- Holds the lead screw motor that raises and lowers an autosampler's needle, in a sliding plastic carriage.
- Datum: the motor's axis and the carriage's top face; x right, y rearward.
- Motor: 35.2 mm square, 20 mm long, in a blind pocket 36 mm square and 20.5 mm deep that opens upward. On its top are a 22 mm boss, 2 mm high, and M3 threads on a 26 mm square, 4.5 mm deep.
- Carriage top: x -21 to +43, y ±27, with M3 threads at (15, -22.5) and (-15, 22.5).
- The needle's holder comes down over the motor to 6 mm above the carriage's top. From x 20.5 to the right it lands on the carriage itself.
- Force along the screw: up to 80 N either way, the motor's limit.
- 10 to 40 °C, with solvent vapour. Quantity: 400 a year.

The pocket is blind, so the motor can be held only from above. A flat plate across the mouth does that, with the motor screwed up against it. The motor then hangs 0.5 mm clear of the pocket's floor, and the plate alone sets its height.

At 2 mm thick the plate ends flush with the motor's boss. With M3 pan heads of 2.4 mm it stands 4.4 mm high, under the 6 mm that the holder leaves. It is 40 mm wide, so it ends 0.5 mm short of where the holder lands.

Downward force goes into the pocket's rim. Upward force hangs on the two outer screws: 40 N x (22.5 - 13) mm = 380 N mm. Beside the 22.2 mm centre hole 17.8 mm of width is left, so the stress is 380 / (17.8 x 2² / 6) = 32 MPa, which 5052 aluminium bears with ease.

All its features are cut through, so the laser makes it complete. It is then anodised.

The model, in build123d:

```python
"""Motor plate, drawn in its place in the autosampler: the motor's axis is at x -36, y 315, and the carriage's top face at z 264."""

from build123d import *

CARRIAGE_Y = (288, 342)
CARRIAGE_TOP = 264
LIFT = (-36, 315)
UP = (0, 0, 1)
HANG = (Align.CENTER, Align.CENTER, Align.MAX)
CUT = Mode.SUBTRACT


def facing(way, points):
    """Places whose z points out of the work."""
    return [Plane(p, z_dir=way).location for p in points]


def square(pitch, z=0):
    return [(x * pitch / 2, y * pitch / 2, z) for x in (-1, 1) for y in (-1, 1)]


PLATE_SCREWS = facing(UP, [(LIFT[0] + s * 15, LIFT[1] - s * 22.5, CARRIAGE_TOP + 2) for s in (-1, 1)])


def drill(places, d, depth=8):
    with Locations(*places):
        Cylinder(d / 2, depth, align=HANG, mode=CUT)


with BuildPart() as plate:
    with BuildSketch(Plane((*LIFT, CARRIAGE_TOP))):
        RectangleRounded(40, CARRIAGE_Y[1] - CARRIAGE_Y[0], 2)
        Circle(11.1, mode=CUT)
        with Locations(*square(26)):
            Circle(1.7, mode=CUT)
    extrude(amount=2)
    drill(PLATE_SCREWS, 3.4)

result = plate.part
```
